- One half of a clamp that holds a camera mast beside an upright post of a robot's frame. A second half with the same outline faces it and takes the screw heads.
- Datum: the plane through both axes, where the halves meet.
- Mast: aluminium tube, 50 mm across. Post: steel rod, 12 mm across. Both are upright, with their axes 55.7 mm apart.
- Mast and camera weigh about 2 kg; bumps of 2 g double that load.
- The mast must come off, and be turned or set in height, with one hex key.
- Outdoors, powder-coated surroundings.
- Needed: 100 a year.

Mast and post should be gripped by the same screws, so these stand between them, 37 mm from the mast's axis. Two M5 threads lie 16 mm apart in height. By the levers, a third of their pull grips the mast and two thirds the post. At 4 kN per screw the mast gets about 2.7 kN. With a friction of 0.15 on both halves that holds some 800 N, against 40 N in a bump.

The half stops 0.4 mm short of the meeting plane, so the two never touch and all the pull goes into mast and post. On the mast's far side it ends 20 mm beyond the axis, which leaves that side open.

There are 6 mm of metal round both bores, and the clamp is 30 mm high to keep the mast upright. Between mast and post the outline has a flat 24 mm from the meeting plane, on which the second half takes its screw heads. In this half the threads are 13 mm deep.

It is milled from 6061 on two sides, drilled in a jig and powder coated.

The part in OpenSCAD (millimetres):

```openscad
// Mast clamp.

$fn = 192;

RACK_X = 325;
RACK_HALF = 108;
RACK_D = 12;
MAST_AT = [305, -160];
MAST_D = 50;
MAST_REACH = norm(MAST_AT - [RACK_X, -RACK_HALF]);
BASE_Y = 0.4;
MAST_SCREWS = [for (z = [-8, 8]) [37, BASE_Y, z]];
PITCH = 0.8;  // M5
eps = 0.01;

module rect(x0, x1, y0, y1, r = 0) {
    translate([x0 + r, y0 + r])
        offset(r = r)
            square([x1 - x0 - 2 * r, y1 - y0 - 2 * r]);
}

// Rounds the inner corners of a sketch.
module round_inner(r) {
    offset(r = -r) offset(delta = r) children();
}

// The face inside a band that is stretched round the mast and the rack.
module band() {
    hull() {
        circle(d = MAST_D + 12);
        translate([MAST_REACH, 0]) circle(d = RACK_D + 12);
    }
}

module outline() {
    difference() {
        round_inner(5.5) {
            intersection() {
                band();
                rect(-20, 80, BASE_Y, 40);
            }
            rect(20, 46, 10, 24, 2);
        }
        circle(d = MAST_D);
        translate([MAST_REACH, 0]) circle(d = RACK_D);
    }
}

// A blind tapped hole along +y, with room for the tap's lead below the thread.
module tap(m, pitch, depth) {
    rotate([-90, 0, 0])
        translate([0, 0, -eps]) {
            cylinder(d = m - pitch, h = depth + 3 * pitch + eps);
            cylinder(d = m, h = depth + eps);
        }
}

difference() {
    linear_extrude(height = 30, center = true) outline();
    for (point = MAST_SCREWS)
        translate(point) tap(5, PITCH, 13);
}
```
